At the top of a stacker's mast, one cross-member ties the two sides together and carries the navigation scanner. It is welded between two upright steel ears whose inner faces are 666 mm apart.

Datum: the ears' rear edge, x forward, and the floor. The scanner's shelf lies on top at 1,993 mm and reaches from x -70 to 40. A second shelf, for a warning lamp, is welded underneath at 1,893 mm. Space is free up to x 85.

Two cables, 6 and 4 mm thick, pass through 120 mm right of the middle at 1,943 mm, in a sleeve that needs a 24 mm hole. The equipment weighs about 3 kg and must stay steady. Allow 3 kN of side push from a pallet that sits off centre; it acts in the middle of the mast's channels, at x 152.5. One per truck, 150 trucks a year.

Strength is no issue here. Through the cable hole 76 x 20 mm of steel remains, and 3 kN pulls it with 2 MPa. The push acts 142.5 mm ahead of the bar's middle, so it also bends the bar, by 428 N m at most, which adds 84 MPa. Together that is a quarter of the 345 MPa at which S355 of this thickness yields. What matters is a steady seat for the two shelves and plain ends to weld.

A flat bar, 100 x 20 mm, does both. Its height fills the space between the shelves, so each lies directly on an edge, and 20 mm of thickness makes that edge a firm seat to weld to. It stands flush with the ears' rear edge and uses 20 of the 85 mm that are free.

The bar is S355, sawn to 666 mm, with one drilled 24 mm hole at half height for the cable sleeve. There is nothing to bend or mill.

The part in CadQuery (millimetres):

```python
"""Top bar. The origin is the middle of its lower rear edge; X points to the truck's left, Y up and Z forward."""

import cadquery as cq

WAY_D = 24
MAST_Y = 345
BAR_T = 20
TOP_BAR_H = 100
EAR_T = 12


bar = (
    cq.Workplane("XY")
    .box(2 * (MAST_Y - EAR_T), TOP_BAR_H, BAR_T, centered=(True, False, False))
    .faces(">Z")
    .workplane(origin=(0, 0, 0))
    .moveTo(-120, TOP_BAR_H / 2)
    .hole(WAY_D)  # for the sleeve with the scanner's and the lamp's cables
)

result = bar
```
